- Seals the power lead where it enters a plastic cap on top of a servo motor.
- Lead: round PVC sheath, 7.5 mm across, its axis 5.6 mm above the cap's foot. It is threaded through before its end is joined.
- Cap: goes on from above, over lead and seal. The block that takes the seal is 13 mm wide and 10.8 mm high inside, and the cap's walls lean in by 3° to leave the mould. The pocket is cut to suit the seal.
- Below lies a flat rubber gasket.
- A separate clamp takes pull and twist.
- IP40, with some oil and grease, near a warm frame.
- 30,000 a year.

The seal has the same outline through its whole thickness, so it can be cut from 2 mm NBR sheet on a steel-rule die, with no mould. NBR stands the oil and grease.

The outline is an arch with a flat foot. The foot rests on the gasket, and the sides lean in by 3° like the cap's walls, so the cap wedges over it as it comes down. The arch is 10.3 mm wide at the foot and 10.45 mm high, which leaves about 1.2 mm of rubber above the lead and at its sides.

The hole is 7.3 mm, 0.2 mm under the lead. The outline is drawn 0.1 mm larger than the cap's pocket at the sides and the top, so the rubber is squeezed against both lead and cap. It has no slit that could leak, since the lead is threaded through.

The model, in build123d:

```python
"""Power grommet."""

import math
from build123d import *

DRAFT = 1
CAP_DRAFT = 3
CAP_WALL = 1.8
POWER_LEAD_D = 7.5
LEAD_H = 5.6
GROMMET_WALL, GROMMET_LEN, GROMMET_SQUEEZE = 1, 2, 0.1


def lean(length, angle=DRAFT):
    return length * math.tan(math.radians(angle))


def profile(corners, plane=Plane.XY):
    """A face through corners (x, y), or (x, y, radius) where the corner is rounded."""
    with BuildSketch(plane) as face:
        Polygon(*[c[:2] for c in corners], align=None)
        for x, y, *radius in corners:
            if radius:
                fillet(face.vertices().sort_by_distance((x, y, 0))[0], radius[0])
    return face.sketch


def arch(width, height):
    """A doorway in x and z, its sides drafted."""
    top = width / 2 - lean(height, CAP_DRAFT)
    return profile([(-width / 2, 0), (width / 2, 0), (top, height, top - 0.2), (-top, height, top - 0.2)], Plane.XZ)


def lead_arch(lead, wall):
    """A doorway that stands this far off the lead."""
    return arch(lead + 2 * wall + 2 * lean(LEAD_H, CAP_DRAFT), LEAD_H + lead / 2 + wall)


lead = POWER_LEAD_D

with BuildPart() as bush:
    extrude(Pos(0, -CAP_WALL) * lead_arch(lead, GROMMET_WALL + GROMMET_SQUEEZE), GROMMET_LEN, dir=(0, -1, 0))
    with Locations(Location((0, 0, LEAD_H), (90, 0, 0))):
        Hole(lead / 2 - GROMMET_SQUEEZE)

result = bush.part
```
